Half of a DN200 check valve's closing pair. Its twin, the same part turned half round about z, shares the hinge. Datum: middle of the hinge axis; y along it, z downstream, x toward the disc's rim.

- Hinge pin 10 mm on the axis; stop pin 10 mm, parallel, at z = 20. Opens 85° against the stop pin.
- Seals at z = −21 on a rubber bead: arc of radius 98, straight run at x = 11.
- 17.6 bar from behind must go into the seat, not the hinge pin.
- Along the axis: sleeves out to |y| = 65.2, washers 2 mm thick at |y| = 81, thrust washers from |y| = 96.4.
- Spring coil, 24 mm outside, on the axis; its leg presses on the disc's back 80 mm out.
- Past z = 33 it must stay inside a 200 mm bore.
- Weight moment under 0.65 N m.
- Water to 80 °C. 6,000 a year.

The pipe bore fixes the radius. A face edge of 102.2 mm crosses z = 33 at √(102.2² + 21² − 33²) = 99.0 mm, just inside 100.

It is sand cast in stainless 304 with 2° of draft and machined only on face, lugs, stop pads and eyes. At 12 mm thick, with a field sunk 3 mm and a 0.8 mm batch panel, the thinnest middle section is 8.2 mm. A strip across the 87 mm between beads sees 6 × (1.76 × 87² / 8) / 8.2² = 149 MPa, under the 205 yield. The field also saves weight and milling.

The lugs are 14 mm wide, one centred at y = 89.2 and the other at −72.8, so the twin's lugs fall beside them with the washer between. Eyes of 11.5 mm let the disc float 0.75 mm on its pin until the seat takes the load. Each lug has a tail whose milled pad meets the stop pin at 85°. The back is relieved near the hinge, because the coil is wider than the space there.

CAD program (CadQuery, mm):

```python
"""Disc."""

from math import cos, radians, sqrt, tan
import cadquery as cq

SIDES = (1, -1)
DRAFT = 2
SLOPE = tan(radians(DRAFT))
LENGTH = 89  # face to face, ISO 5752
LEDGE_Z = 33
HINGE_Z = LENGTH - 33
STOP_OFFSET = 20
PIN_D = 10
BEAD_TOP = 2.4
BEAD_SQUEEZE = 0.4  # the springs alone make a disc touch the bead, 16 bar sinks it about 1
OPEN_ANGLE = 85  # the play in lugs and bores adds up to 3
DISC_R = 102.5
DISC_T = 12
DISC_EDGE_R = 4
FACE_Z = LEDGE_Z + BEAD_TOP - BEAD_SQUEEZE - HINGE_Z
BACK_Z = FACE_Z + DISC_T
HEEL_X = 2.5
RELIEF_Z, RELIEF_X, RELIEF_END_X = -13.5, 18, 26  # room for coils, washers and the other disc's lugs
FIELD_R, FIELD_X, FIELD_DEPTH = 87, 26.5, 3
FIELD_CORNER, FIELD_FILLET = 6, 2.5
PANEL_X, PANEL_L, PANEL_W, PANEL_DEPTH, PANEL_CORNER = 57, 34, 12, 0.8, 1.5
LUG_R, LUG_W, LUG_FILLET = 10, 14, 2
EYE_D = 11.5  # the disc floats on the pin, so that the seat carries the back pressure
TAIL_X, TAIL_W, TAIL_CORNER = 32, 12, 4
TAIL_Z = STOP_OFFSET * cos(radians(OPEN_ANGLE)) - PIN_D / 2
DISC_STOCK = 2
WASHER_T = 2
PLAY = 0.2  # on each face of a washer: 1.2 in the stack, of which 80 C takes 0.3
LUG_WASHER_Y = 81
LUG_SHIFT = WASHER_T / 2 + PLAY + LUG_W / 2
LUG_YS = (LUG_WASHER_Y + LUG_SHIFT, -LUG_WASHER_Y + LUG_SHIFT)  # outer lug at one end, inner lug at the other


def d_shape(radius, flat_x, corner):
    y = sqrt(radius**2 - flat_x**2)
    return (
        cq.Sketch()
        .segment((flat_x, y), (flat_x, -y))
        .arc((flat_x, -y), (radius, 0), (flat_x, y))
        .assemble()
        .vertices("<X")
        .fillet(corner)
    )


def touches(body, edge):
    """Whether the middle of an edge lies on a body."""
    middle = cq.Vertex.makeVertex(*edge.positionAt(0.5).toTuple())
    return body.val().distance(middle) < 0.001


def disc_casting():
    """The disc with its face finished and stock on the cheeks."""
    foot = LUG_R - RELIEF_Z * SLOPE
    cheek = LUG_W / 2 + DISC_STOCK
    casting = (
        cq.Workplane("XZ")
        .polyline([(0, FACE_Z), (DISC_R - (RELIEF_Z - FACE_Z) * SLOPE, FACE_Z), (DISC_R, RELIEF_Z),
                   (DISC_R - (BACK_Z - RELIEF_Z) * SLOPE, BACK_Z), (0, BACK_Z)])
        .close()
        .revolve(360, (0, 0, 0), (0, 1, 0))
        .edges(">Z")
        .fillet(DISC_EDGE_R)
    )
    # heel and relief
    side_view = (
        cq.Workplane("XZ")
        .polyline([(HEEL_X + (RELIEF_Z - FACE_Z) * SLOPE, FACE_Z), (2 * DISC_R, FACE_Z), (2 * DISC_R, BACK_Z),
                   (RELIEF_END_X, BACK_Z), (RELIEF_X, RELIEF_Z), (HEEL_X, RELIEF_Z)])
        .close()
        .extrude(DISC_R, both=True)
    )
    casting = casting.intersect(side_view)
    # sunken field and batch panel
    field = (
        cq.Workplane("XY", origin=(0, 0, FACE_Z))
        .placeSketch(d_shape(FIELD_R, FIELD_X, FIELD_CORNER))
        .extrude(FIELD_DEPTH, taper=45)
        .faces(">Z")
        .edges()
        .fillet(FIELD_FILLET)
    )
    panel = (
        cq.Workplane("XY", origin=(PANEL_X, 0, FACE_Z + FIELD_DEPTH))
        .placeSketch(cq.Sketch().rect(PANEL_W, PANEL_L).vertices().fillet(PANEL_CORNER))
        .extrude(PANEL_DEPTH, taper=20)
    )
    casting = casting.cut(field).cut(panel)
    # lugs, each with a tail that meets the stop pin
    for y in LUG_YS:
        top = 2 * LUG_R
        narrow = cheek - (top - RELIEF_Z) * SLOPE
        drafted = (
            cq.Workplane("YZ")
            .polyline([(y - cheek, RELIEF_Z), (y + cheek, RELIEF_Z), (y + narrow, top), (y - narrow, top)])
            .close()
            .extrude(2 * LUG_R, both=True)
        )
        lug = (
            cq.Workplane("XZ", origin=(0, y, 0))
            .moveTo(-foot, RELIEF_Z)
            .lineTo(foot, RELIEF_Z)
            .lineTo(LUG_R, 0)
            .threePointArc((0, LUG_R), (-LUG_R, 0))
            .close()
            .extrude(cheek, both=True)
            .intersect(drafted)
        )
        casting = (
            casting.union(lug)
            .edges()
            .filter(lambda e: abs(e.Center().z - RELIEF_Z) < 0.01
                    and HEEL_X + 1 < e.Center().x < RELIEF_X - 1
                    and abs(e.Center().y - y) < cheek + 0.1)
            .fillet(LUG_FILLET)
        )
        tail = (
            cq.Workplane("XY", origin=((TAIL_X + HEEL_X) / 2, y, RELIEF_Z))
            .placeSketch(cq.Sketch().rect(TAIL_X - HEEL_X, TAIL_W).vertices().fillet(TAIL_CORNER))
            .extrude(TAIL_Z - RELIEF_Z, taper=5)
        )
        # the fillet runs on along the relief floor by tangency
        casting = (
            casting.union(tail)
            .edges()
            .filter(lambda e: e.positionAt(0.5).z > RELIEF_Z + 0.01 and touches(tail, e) and touches(casting, e))
            .fillet(LUG_FILLET)
        )
    return casting


# the lugs pass the other disc's heel by an undercut of 45 degrees
undercut = (
    cq.Workplane("XZ")
    .polyline([(0, RELIEF_Z), (RELIEF_Z, 0), (RELIEF_Z, RELIEF_Z)])
    .close()
    .extrude(DISC_R, both=True)
)
# cheeks
cheeks = (
    cq.Workplane("XY", origin=(0, 0, RELIEF_Z))
    .pushPoints([(0, y + side * (LUG_W / 2 + DISC_STOCK)) for y in LUG_YS for side in SIDES])
    .rect(3 * LUG_R, 2 * DISC_STOCK)
    .extrude(3 * LUG_R)
)
# eyes
eyes = cq.Workplane("XZ").circle(EYE_D / 2).extrude(DISC_R, both=True)

result = disc_casting().cut(undercut).cut(cheeks).cut(eyes)
```
